Where a network cable enters an outdoor inverter, a rubber insert seals it. This nut squeezes the insert, which also holds the cable against pull. Distances run outward from the end of the threaded neck.

- Neck: M25 x 1.5, with 9.5 of thread behind its end.
- Insert: 20 in diameter, 9 long, sitting in the neck and standing out 3. Press it in by 1.2, so that 1.8 still stands out.
- The cable comes ready-made. Its plug and boot, 13.5 x 13, must pass through the nut before the insert is slipped on.
- Tightened by bare fingers to about 1 N m.
- Two such nuts sit 42 apart, and another fitting begins 20 from one nut's axis.
- In front, the inverter's cover passes 19 from the nuts' axes. Its lower edge ends 1.6 short of the neck's end.
- Rain, sun and frost. 40,000 a year.

The opening pulls two ways: wide for the boot, narrow to press the insert. A round hole that passed the boot's corners would be nearly as wide as the 20 mm insert. So I make the hole 15.5 round and cut a 14 mm square through it. The boot passes, and the end wall still bears on the insert between the four corners.

The thread is 8.5 deep inside. With the end wall 1.8 beyond the neck, 6.7 mm stay engaged, more than four turns, and the nut never bottoms on the neck before the insert is squeezed.

The body is 29 in diameter, which leaves 2 mm outside the thread. Twelve round ribs, for wet fingers, and the draft bring it to 30.8 at the open end. That leaves 11.2 between the two nuts, but under 5 to the other fitting, so there the fingers grip front and back. In front the cover leaves under 4 beside the nut's inner half, so that finger presses on the outer 5 mm.

PA6 is tough in a thin threaded wall and cheap to mould. It must be a black, UV-stabilised grade, as plain PA6 turns brittle in the sun. The thread is formed on a core that unscrews; walls and end are about 2 mm thick.

CAD program (FreeCAD, mm):

```python
"""Gland nut. Squeezes the slit seal onto the bus cable, which seals it and takes its pull.

Z runs outward. The open end lies at z = 4, and the neck's end at z = 10.7 once the nut is tight.
"""

import FreeCAD as App
import Part
from FreeCAD import Vector
from math import acos, cos, pi, radians, sin, sqrt, tan

PLASTIC_WALL, PLASTIC_DRAFT, PLASTIC_R = 2, 1, 0.6  # mouldings
COLLAR_D = 25
CAP_D = 29
CAP_FOOT = 4
CAP_RIBS = 12
CAP_RIB_W = 1.8
GLAND_BORE = 15.5
GLAND_NUT_DEPTH = 8.5
BOOT_PASS = 14
GLAND_NUT_CEILING = CAP_FOOT + GLAND_NUT_DEPTH
Z_AXIS = Vector(0, 0, 1)


def around(points, count):
    """The points repeated evenly about Z."""
    return [App.Rotation(Z_AXIS, 360 * i / count).multVec(p) for i in range(count) for p in points]


def tapered(outline, z0, z1, slope=0):
    """An outline extruded from z0 to z1, narrowing by the slope on its way."""
    grow = -abs(z1 - z0) * tan(radians(slope))
    return Part.makeLoft([outline(z0, 0), outline(z1, grow)], True, True)


def blunt(body, z, r):
    """The body with its edges at the height z rounded."""
    return body.makeFillet(r, [e for e in body.Edges if abs(e.CenterOfMass.z - z) < 0.01])


def cap_outline(z, grow):
    """A circle with grip ribs and filleted corners, grown all round."""
    cap_r, rib_r, fillet_r = CAP_D / 2 + grow, CAP_RIB_W / 2 + grow, PLASTIC_R - grow
    rib_x = CAP_D / 2 - 0.2

    # The fillet's centre, from its distances to the axis and to the rib's centre
    to_axis, to_rib = cap_r + fillet_r, rib_r + fillet_r
    angle = acos((to_axis**2 + rib_x**2 - to_rib**2) / (2 * to_axis * rib_x))
    rib = Vector(rib_x, 0, z)
    centre = Vector(to_axis * cos(angle), to_axis * sin(angle), z)

    on_rib = rib + (centre - rib) * (rib_r / to_rib)
    on_cap = Vector(cap_r * cos(angle), cap_r * sin(angle), z)
    middle = centre + ((on_rib - centre) + (on_cap - centre)).normalize() * fillet_r
    half = [on_rib, middle, on_cap]
    other_half = [Vector(p.x, -p.y, z) for p in reversed(half)]
    tip = Vector(rib_x + rib_r, 0, z)
    between = Vector(cap_r * cos(pi / CAP_RIBS), cap_r * sin(pi / CAP_RIBS), z)

    points = around(other_half + [tip] + half + [between], CAP_RIBS)
    points.append(points[0])
    return Part.Wire([Part.Arc(*points[i:i + 3]).toShape() for i in range(0, len(points) - 1, 2)])


def ribbed_cap(ceiling):
    """A cup with grip ribs that screws onto a collar."""
    top = ceiling + PLASTIC_WALL
    cap = blunt(tapered(cap_outline, top, CAP_FOOT, -PLASTIC_DRAFT), top, PLASTIC_R)
    collar = Part.makeCylinder(COLLAR_D / 2, ceiling - CAP_FOOT, Vector(0, 0, CAP_FOOT))
    return cap.cut(blunt(collar, ceiling, PLASTIC_R))


def boot_outline(z, grow):
    """A square with rounded corners, grown all round."""
    side, r = BOOT_PASS / 2 + grow, 1 + grow
    c = side - r
    middle = c + r / sqrt(2)
    points = around([Vector(side, c, z), Vector(middle, middle, z), Vector(c, side, z)], 4)
    points.append(points[0])
    edges = []
    for i in range(0, 12, 3):
        edges.append(Part.Arc(*points[i:i + 3]).toShape())
        edges.append(Part.makeLine(points[i + 2], points[i + 3]))
    return Part.Wire(edges)


def boot_pass(top):
    """Four notches in a gland's shoulder, for the corners of a ready-made cable's boot."""
    return tapered(boot_outline, top, top - PLASTIC_WALL, -PLASTIC_DRAFT)


bore = Part.makeCone(
    GLAND_BORE / 2 + PLASTIC_WALL * tan(radians(PLASTIC_DRAFT)),
    GLAND_BORE / 2,
    PLASTIC_WALL,
    Vector(0, 0, GLAND_NUT_CEILING),
)
bore.rotate(Vector(0, 0, 0), Z_AXIS, 45)  # the seam falls in a notch

nut = ribbed_cap(GLAND_NUT_CEILING)
nut = nut.cut(bore)
nut = nut.cut(boot_pass(GLAND_NUT_CEILING + PLASTIC_WALL))

result = nut
Part.show(result)
```
